Bottom member of a window frame; it carries the lock's keeper and sheds rain. Datum: x from mid-length, u up from the window's bottom outline, y outward from the trim's face.

- Jambs: mitred at 45°, 600 mm over the points. Their fronts lie at y = 0 up to u = 7.5, at 1.5 up to 12, at 18 up to 33 and at 18.5 up to 42.
- Corner cleats: 4.6 thick, 21.5 deep, legs 36 long, in a space from u = 6.5 to 11.5. A notch in the underside takes the crimp: steep face at x = ±269.5, up to u = 7.5, sloping out over 6 mm toward the mitre.
- Wall: opening edge at u = 3, room face at y = 4.5. Screws of 5 mm at x = ±220, y = 31.5.
- Keeper on y = 18: M3 screw with a patch that seals its thread at u = 27.5, 4 mm peg 2 long at u = 21. It pushes outward with 120 N.
- Air seal: foot with 4.2 barb and 2.9 neck at u = 38.3, shoulder at y = 23.
- Sash drips at x = ±210, y = 34; the water must leave outdoors.
- White; coated before assembly, no welding.
- 30,000 a year.

A long constant section with mitred ends suits extruded 6063-T6, sawn, drilled, powder coated and then crimped onto its cleats, with sealant in the mitres.

The upstand behind the keeper is 4.5 mm thick, which gives the M3 screw nine threads. The screw's hole goes right through, and the patch on the screw seals it. The peg's hole is blind, so no rain passes through it to the room side. The top falls 1 mm over the 21 mm to its outer edge and carries no outer groove, so drips run off along its whole length.

The box has walls of 1.5 and 2 mm. A 10 mm wide rib inside narrows its hollow to 5 mm, which leaves the cleat 0.2 mm of play a side. The seal sits in a T-groove with a 3 mm mouth that holds the barb.

In front, a stepped trim reaches out to the outline and covers the gap at the wall. The wall screws pass through 5.5 mm holes.

The part in FreeCAD (millimetres):

```python
"""Sill."""

import FreeCAD as App
import Part
from FreeCAD import Vector

WIDTH = 600
SIDES = -1, 1
WALL, THICK_WALL, CORNER_R = 1.5, 2, 0.4
LAND_T, LAND_W = 4.5, 10  # thickness of the upstand (for the keeper's thread) and of the box's top at its inner rib; width of that rib
TRIM_STEP_U, TRIM_U, FRAME_STEP_U, FRAME_U = 7.5, 12, 33, 42
FACE_Y, FRAME_STEP = 18, 0.5
TRIM_RETURN = 4.5
FRAME_BACK_U, REBATE_U, FRAME_OUT_Y = 5, 16, 43.5
FIXING_D, RAIL_FIXINGS_X = 5.5, (-220, 220)  # for wall screws, sealed under their heads on site
SILL_FALL = 1  # the sill has no outer seal: rain runs off its whole length, behind the sash's flange
GROOVE_W, GROOVE_H, GROOVE_LIP, GROOVE_MOUTH = 7.4, 3, 1.2, 3
INNER_SEAL = FACE_Y + THICK_WALL, FRAME_U - GROOVE_W / 2  # y and u of the groove's floor
SASH_DEPTH = 25
HOLLOW_DEPTH = SASH_DEPTH - 2 * WALL
CRIMP_AT = 24
CRIMP_L = 6
CRIMP_W = 6
CRIMP_DEPTH = 1
TRACK_Y = 31.5
KEEPER_SCREW_U = 27.5
KEEPER_SCREW_D = 3
PEG_U = 21
PEG_HOLE = 4.5
PEG_DEPTH = 2.3


def frame_section():
    """The outline and the hollow of the section, as points in y and u."""
    y, u = INNER_SEAL
    outline = [
        (0, 0),  # stepped trim
        (TRIM_RETURN, 0),
        (TRIM_RETURN, WALL),
        (WALL, WALL),
        (WALL, TRIM_STEP_U - WALL),
        (2 * WALL, TRIM_STEP_U - WALL),
        (2 * WALL, TRIM_U - WALL),
        (FACE_Y, TRIM_U - WALL),
        (FACE_Y, FRAME_BACK_U),  # box
        (FRAME_OUT_Y, FRAME_BACK_U),
        (FRAME_OUT_Y, REBATE_U),
        (FACE_Y + LAND_T, REBATE_U + SILL_FALL),
        (FACE_Y + LAND_T, FRAME_STEP_U),  # upstand
        (y, FRAME_STEP_U),
        (y, u - GROOVE_W / 2),  # seal groove
        (y + GROOVE_H, u - GROOVE_W / 2),
        (y + GROOVE_H, u - GROOVE_MOUTH / 2),
        (y + GROOVE_H - GROOVE_LIP, u - GROOVE_MOUTH / 2),
        (y + GROOVE_H - GROOVE_LIP, u - GROOVE_W / 2 + GROOVE_LIP),
        (y, u - GROOVE_W / 2 + GROOVE_LIP),
        (y, u + GROOVE_W / 2 - GROOVE_LIP),
        (y + GROOVE_H - GROOVE_LIP, u + GROOVE_W / 2 - GROOVE_LIP),
        (y + GROOVE_H - GROOVE_LIP, u + GROOVE_MOUTH / 2),
        (y + GROOVE_H, u + GROOVE_MOUTH / 2),
        (y + GROOVE_H, FRAME_U),
        (FACE_Y + FRAME_STEP, FRAME_U),
        (FACE_Y + FRAME_STEP, FRAME_STEP_U),
        (FACE_Y, FRAME_STEP_U),
        (FACE_Y, TRIM_U),
        (WALL, TRIM_U),
        (WALL, TRIM_STEP_U),
        (0, TRIM_STEP_U),
    ]
    hollow = [
        (FACE_Y + THICK_WALL, FRAME_BACK_U + WALL),
        (FRAME_OUT_Y - WALL, FRAME_BACK_U + WALL),
        (FRAME_OUT_Y - WALL, REBATE_U - THICK_WALL),
        (TRACK_Y + LAND_W / 2, REBATE_U - THICK_WALL),  # rib that narrows the hollow to fit the cleat
        (TRACK_Y + LAND_W / 2, REBATE_U - LAND_T),
        (TRACK_Y - LAND_W / 2, REBATE_U - LAND_T),
        (TRACK_Y - LAND_W / 2, REBATE_U - THICK_WALL),
        (FACE_Y + THICK_WALL, REBATE_U - THICK_WALL),
    ]
    return outline, hollow


def long_enough(edge):
    """False for the two corners of the small step in the upstand's face, which stay sharp."""
    c = edge.CenterOfMass
    return not (abs(c.z - FRAME_STEP_U) < 0.01 and c.y < FACE_Y + WALL)


def prism(points, direction):
    """The closed polygon through the points, extruded."""
    return Part.Face(Part.makePolygon(points + points[:1])).extrude(direction)


def mitred(length):
    """The eased bar, cut at 45 degrees through the corners of the window's outline."""
    outer, inner = [
        prism([Vector(-length / 2, y, u) for y, u in section], Vector(length, 0, 0))
        for section in frame_section()
    ]
    bar = outer.cut(inner)
    corners = [e for e in bar.Edges if e.BoundBox.XLength > length / 2 and long_enough(e)]
    bar = bar.makeFillet(CORNER_R, corners)
    between_mitres = prism(
        [
            Vector(-length / 2 - FRAME_U, -FRAME_OUT_Y, -FRAME_U),
            Vector(length / 2 + FRAME_U, -FRAME_OUT_Y, -FRAME_U),
            Vector(0, -FRAME_OUT_Y, length / 2),
        ],
        Vector(0, 3 * FRAME_OUT_Y, 0),
    )
    return bar.common(between_mitres)


def crimp(bar, length, y, u, wall):
    """Drives a lug of the hollow's outer wall (inside face at u) into the cleat's notch at each end."""
    for end in SIDES:
        tip = end * (length / 2 - u - CRIMP_AT)
        lug = prism(
            [
                Vector(tip + end * CRIMP_L, y - CRIMP_W / 2, u),
                Vector(tip, y - CRIMP_W / 2, u),
                Vector(tip, y - CRIMP_W / 2, u + CRIMP_DEPTH),
            ],
            Vector(0, CRIMP_W, 0),
        )
        bar = bar.fuse(lug).cut(lug.translated(Vector(0, 0, -wall)))
    return bar


FRAME_HOLLOW = FACE_Y + THICK_WALL + HOLLOW_DEPTH / 2, FRAME_BACK_U + WALL  # middle in y, outer side in u

rail_fixings = [
    Part.makeCylinder(FIXING_D / 2, REBATE_U + SILL_FALL - FRAME_BACK_U, Vector(x, TRACK_Y, FRAME_BACK_U))
    for x in RAIL_FIXINGS_X
]
keeper_thread = Part.makeCylinder(
    KEEPER_SCREW_D / 2, LAND_T, Vector(0, FACE_Y, KEEPER_SCREW_U), Vector(0, 1, 0)
)  # M3
peg_seat = Part.makeCylinder(PEG_HOLE / 2, PEG_DEPTH, Vector(0, FACE_Y, PEG_U), Vector(0, 1, 0)).fuse(
    Part.makeCone(PEG_HOLE / 2, 0, 0.3 * PEG_HOLE, Vector(0, FACE_Y + PEG_DEPTH, PEG_U), Vector(0, 1, 0))
)

sill = mitred(WIDTH)
for hole in rail_fixings:
    sill = sill.cut(hole)
sill = sill.cut(keeper_thread)
sill = crimp(sill, WIDTH, *FRAME_HOLLOW, WALL)
sill = sill.cut(peg_seat)

result = sill.removeSplitter()
Part.show(result)
```
